Design the front cross member at the base of a 16 kg desktop printer. It ties two corner posts whose inner faces are 420 mm apart. One M6 screw comes through each post on the member's axis, 17.5 mm above the bottom plate, and reaches 12 mm beyond the post's face. The bottom plate is screwed up into it with M3 at 90 mm either side of the middle, and the floor sheet rests on it 35 mm above that plate. People will lift the printer here, so allow half its weight at mid-span. We need 120 a year, and it stays in plain view.

The height between plate and floor is 35 mm, so a 35 mm square aluminium profile fills it and carries the floor's edge directly. It is sawn to 420 mm, and its core is tapped M6 for 14 mm at each end, which takes the posts' screws with 2 mm to spare.

Half the weight is 78 N. At mid-span that gives 78 x 420 / 4 = 8.2 N m; on the outer walls' 2500 mm³ this is 3.3 MPa, with about 0.04 mm of sag. Stiffness is not the issue, and a tidy joint matters more.

The two M3 threads are in the underside, where a land thickens the 1.8 mm wall to 4 mm. The front and top faces stay smooth and unbroken, and the profile's corners are rounded to 2 mm. That does not spare the hands that lift it: the bottom plate lies under the member to within 1 mm of its front face, so fingers bear on the plate's edge, whose lower corner must be rounded by 0.5 mm before anyone lifts here. The feet hold that plate only 6.5 mm off the table, too low for fingers, so the front is first tipped up by the posts, and set down the same way.

The part in CadQuery (millimetres):

```python
"""Sill. The origin is the middle of its axis, 17.5 mm above the bottom plate; x runs along it, z up."""

import math
import cadquery as cq

SIDES = (-1, 1)
PITCH = {3: 0.5, 6: 1}
FRAME_W = 490
PROFILE, PROFILE_R, PROFILE_WALL = 35, 2, 1.8
LAND_W, LAND_T, WEB, CORE_D = 9, 4, 1.4, 10  # screw lands, diagonal webs and M6 core
OUTER_X = FRAME_W / 2
INNER_X = OUTER_X - PROFILE
SILL_SCREW_X = (-90, 90)
CORE_THREAD = 14


def profile_section():
    """Smooth 35 x 35 extrusion: a screw land behind each face, an M6 core on four diagonal webs."""
    inside = PROFILE - 2 * PROFILE_WALL
    web_length = (PROFILE - PROFILE_WALL) * math.sqrt(2) - WEB
    land_at = (PROFILE - LAND_T) / 2
    return (
        cq.Sketch()
        .rect(PROFILE, PROFILE)
        .vertices()
        .fillet(PROFILE_R)
        .reset()
        .rect(inside, inside, mode="s")
        .push([(-land_at, 0), (land_at, 0)])
        .rect(LAND_T, LAND_W)
        .reset()
        .push([(0, -land_at), (0, land_at)])
        .rect(LAND_W, LAND_T)
        .reset()
        .rect(web_length, WEB, angle=45)
        .rect(web_length, WEB, angle=-45)
        .circle(CORE_D / 2)
        .circle((6 - PITCH[6]) / 2, mode="s")
        .clean()
    )


part = (
    cq.Workplane("YZ", origin=(-INNER_X, 0, 0))
    .placeSketch(profile_section())
    .extrude(2 * INNER_X)
)

# M6 threads in both ends of the core
for s in SIDES:
    part = part.cut(
        cq.Workplane("YZ", origin=(s * INNER_X, 0, 0)).circle(6 / 2).extrude(-s * CORE_THREAD)
    )

# M3 threads through the land of the bottom face
part = part.cut(
    cq.Workplane("XY", origin=(0, 0, -PROFILE / 2))
    .pushPoints([(x, 0) for x in SILL_SCREW_X])
    .circle(3 / 2)
    .extrude(LAND_T + 2 * PITCH[3])
)

result = part
```
